- Holds the reading prism of a compass and the rear sight above it, so that one eye sees scale and target.
- Datum: its hinge axis, a Ø2 pin 14 mm long, in the reading position.
- The scale is 12.6 mm below the axis and 15.5 to 16.3 mm from it. The cover glass's top is 2.6 mm below.
- Front sight: a hairline 73.6 mm from the axis, in a window whose lower edge is 9.6 mm above it. The housing can be raised 4 mm to focus.
- Prism: right-angled, 7 × 7 mm, 6.2 mm high, with a convex face toward the scale.
- Carrier: a knuckle 5.6 mm long in the middle, Ø3, and a flat stop 1.5 mm below the axis.
- It folds over 180° for storage; a plate then lies 2.7 mm above the axis, and the lid leaves 17 mm of width.
- 30 N may press on its end. 3,000 a year.

Everything here is placed from the hinge, so I mill it in one piece from free-cutting brass. The lens hole is 15.5 mm from the axis, over the scale. The lens face is 1.9 mm from the axis, which clears the glass by 0.7 mm and, folded away, the plate by 0.8 mm. Flats 1.5 mm from the axis meet the carrier's stop at both ends.

The prism sits in a 7.1 mm channel that centres it. A 45° seat with two M2 threads takes a cover behind its slope.

A thin wall, 1.2 mm, faces the eye. It has a Ø3.2 eyehole for the scale, running into a 1 mm slit that starts at the prism's upper edge, 7.3 mm above the axis, and ends open at 12.5 mm. Raised 2 mm, the slit looks level through the window. The slit is about 62 mm from the hairline, so an eye at its edge errs by 0.5/62 rad, or 0.46°.

The body is 15.2 mm wide, and its pin bore is reamed in line.

The part in CadQuery (millimetres):

```python
"""Prism housing. Its hinge is the x axis; it lies folded out, lens upward."""

import cadquery as cq

M2 = 2
M2_CORE = 1.6
RUN_OUT = 0.8
PIN_D = 2
SIGHT_DEEP = 0.3
PRISM_W = 15.2
PRISM_KNUCKLE_R = 1.5
PRISM_MID = 5.6
PRISM_PLAY = 0.03
BOX_FROM, BOX_TO, BOX_RAISE, LENS_D, LENS_MOUTH = 10.8, 21, 0.4, 5.5, 7.5
PRISM, POCKET, CHANNEL, PRISM_ROUND = 7, 7.3, 7.1, 1.6  # the channel centres the lens
PRISM_TOP = 6.2  # the lens's light ends at this edge, where the eyehole runs into the slit: card below, target above
BOX_FLOOR, VANE_T, VANE_H, EYE_D, SIGHT_SLIT = 3, 1.2, 14.4, 3.2, 1  # the vane swings clear of the compass's thumb ring, which lies below it when folded away
COVER_SCREW_X, COVER_SCREW_AT, COVER_SCREW_DEEP = 5.4, 5, 3
LENS_FACE = PRISM_KNUCKLE_R + BOX_RAISE
SEAT_Y, SEAT_Z = -BOX_FROM - VANE_T, LENS_FACE - BOX_FLOOR  # corner in which the prism sits
EYE_Z = SEAT_Z - PRISM_TOP + EYE_D / 2
SLOPE = cq.Plane(origin=(0, SEAT_Y, SEAT_Z - POCKET), xDir=(1, 0, 0), normal=(0, -1, -1))  # the cover's seat; its y runs up the slope

r = PRISM_KNUCKLE_R
body = (
    cq.Workplane("YZ")
    .moveTo(0, -r)
    .threePointArc((r, 0), (0, r))
    .lineTo(-BOX_FROM, r)
    .lineTo(-BOX_FROM, LENS_FACE)
    .lineTo(-BOX_TO, LENS_FACE)
    .lineTo(-BOX_TO, SEAT_Z)
    .lineTo(SEAT_Y - POCKET, SEAT_Z)
    .lineTo(SEAT_Y, SEAT_Z - POCKET)
    .lineTo(SEAT_Y, LENS_FACE - VANE_H)
    .lineTo(-BOX_FROM, LENS_FACE - VANE_H)
    .lineTo(-BOX_FROM, -r)
    .close()
    .moveTo(0, 0)
    .circle(PIN_D / 2)
    .extrude(PRISM_W / 2, both=True)
)
sight = (
    cq.Workplane("YZ")
    .moveTo(-r, r - SIGHT_DEEP + 1)
    .polygon(4, 2)
    .extrude(PRISM_W / 2, both=True)
)
body = body.cut(sight).edges("|Z and <Y").fillet(1)
body = body.cut(cq.Workplane("XY").box(PRISM_MID + 2 * PRISM_PLAY, 2 * r + 0.4, 3 * r))

# the prism's channel
channel = (
    cq.Workplane("XY", origin=(0, SEAT_Y - PRISM, SEAT_Z))
    .rect(CHANNEL, 2 * PRISM)
    .extrude(-VANE_H)
    .edges("|Z")
    .fillet(PRISM_ROUND)
)
body = body.cut(channel)
body = (
    body.faces(">Z")
    .workplane(origin=(0, SEAT_Y - PRISM / 2, LENS_FACE))
    .cskHole(LENS_D, LENS_MOUTH, 120, depth=BOX_FLOOR)
)

# eyehole and sighting slit
eye = (
    cq.Workplane("XZ", origin=(0, -BOX_FROM, EYE_Z))
    .circle(EYE_D / 2)
    .extrude(VANE_T)
    .moveTo(0, -VANE_H / 2)
    .rect(SIGHT_SLIT, VANE_H)
    .extrude(VANE_T)
)
body = body.cut(eye)

screws = [(x, COVER_SCREW_AT) for x in (-COVER_SCREW_X, COVER_SCREW_X)]
threads = cq.Workplane(SLOPE).pushPoints(screws).circle(M2 / 2).extrude(-COVER_SCREW_DEEP)
cores = cq.Workplane(SLOPE).pushPoints(screws).circle(M2_CORE / 2).extrude(-(COVER_SCREW_DEEP + RUN_OUT))

result = body.cut(threads).cut(cores)
```
